A servo motor's stator is a ring of twelve equal segments, each with one tooth, wound before the ring is closed. Each segment is a bonded stack 50 mm long. Design its sheet; radii are from the motor's axis.
- Bore 53; the ring sits in an aluminium frame bored to radius 80, shrunk on, and must still be gripped at 100 °C.
- Each tooth carries 0.91 mWb at its peak, half of it to each side, at up to 250 Hz.
- Coil: 90 turns of 1.2 mm wire between radii 55.5 and 69.9, on 0.25 mm slot liners.
- Neighbouring segments must line up by themselves.
- A 2.8 mm peg at radius 74.5 holds the end insulator. A 4 mm square key, its floor at 77.8, clocks one segment to the frame.
- 12 million sheets a year, all alike.

Alternating flux calls for thin electrical steel, and 12 million a year for a stamping die. M400-50A, 0.5 mm thick, gives 100 sheets a stack.

The tooth is 15 mm wide: 0.91 mWb over 15 x 50 mm is 1.2 T. The yoke carries half of that. It is thinnest at the joints between segments, where 7 x 50 mm gives 1.3 T. The shoe is 22 mm wide and leaves a slot mouth of about 5.6 mm.

A round tongue of 1.2 mm radius on one flank enters a groove 0.03 mm larger on the next segment. The peg hole and key notch lie behind the tooth's middle, where the iron is deepest.

At 100 °C the frame opens by about 0.073 mm on the radius, so I give 0.12 mm of grip. The back provides 0.045. Each segment is also 0.039 mm wider than a twelfth, which enlarges the free ring by the other 0.075 and presses the joints shut.

CAD program (CadQuery, mm):

```python
"""Stator sheet. One T-shaped segment; its tongue lies in the next one's groove."""

import math
import cadquery as cq

BARREL_R = 87
TEETH = 12
SHEET_T = 0.5
STATOR_R, STATOR_BORE_R = 80, 53
SHRINK, BACK_GRIP = 0.12, 0.045
FLANK_GRIP = 2 * math.pi * (SHRINK - BACK_GRIP) / TEETH
STATOR_KEY = (4, 4, 40)
NOTCH_Y = 77.8
STATOR_KEY_PLAY = 0.05
YOKE_Y, TOOTH_W = 70.5, 15
SHOE_W, SHOE_Y, SHOE_ROOT_Y = 22, 52.9, 55
SLOT_CORNER = 1
TONGUE_AT, TONGUE_R = 76.5, 1.2
PEG_Y, PEG_HOLE = 74.5, 3


def tan(degrees):
    return math.tan(math.radians(degrees))


def polar(radius, degrees):
    return radius * math.cos(math.radians(degrees)), radius * math.sin(math.radians(degrees))


half = 180 / TEETH
flank = [(y * tan(half) + FLANK_GRIP / 2 / math.cos(math.radians(half)), y) for y in (YOKE_Y, BARREL_R)]
side = [(SHOE_W / 2, STATOR_BORE_R - 3), (SHOE_W / 2, SHOE_Y), (TOOTH_W / 2, SHOE_ROOT_Y), (TOOTH_W / 2, YOKE_Y), *flank]
slot_corners = cq.selectors.BoxSelector(
    (-TOOTH_W / 2 - 1, SHOE_ROOT_Y - 1, -1), (TOOTH_W / 2 + 1, YOKE_Y + 1, SHEET_T + 1)
)

ring = cq.Workplane("XY").circle(STATOR_R + BACK_GRIP).circle(STATOR_BORE_R).extrude(SHEET_T)
notch = (
    cq.Workplane("XY")
    .box(STATOR_KEY[0] + STATOR_KEY_PLAY, STATOR_KEY[1], SHEET_T, centered=(True, False, False))
    .translate((0, NOTCH_Y, 0))
)

sheet = (
    cq.Workplane("XY")
    .polyline(side + [(-x, y) for x, y in side[::-1]])
    .close()
    .extrude(SHEET_T)
    .edges("|Z")
    .edges(slot_corners)
    .fillet(SLOT_CORNER)
    .intersect(ring)
)
tongue = cq.Workplane("XY").pushPoints([polar(TONGUE_AT, 90 + half)]).circle(TONGUE_R).extrude(SHEET_T)
groove = cq.Workplane("XY").pushPoints([polar(TONGUE_AT, 90 - half)]).circle(TONGUE_R + 0.03).extrude(SHEET_T)
peg_hole = cq.Workplane("XY").pushPoints([(0, PEG_Y)]).circle(PEG_HOLE / 2).extrude(SHEET_T)

result = sheet.union(tongue).cut(groove).cut(peg_hole).cut(notch)
```
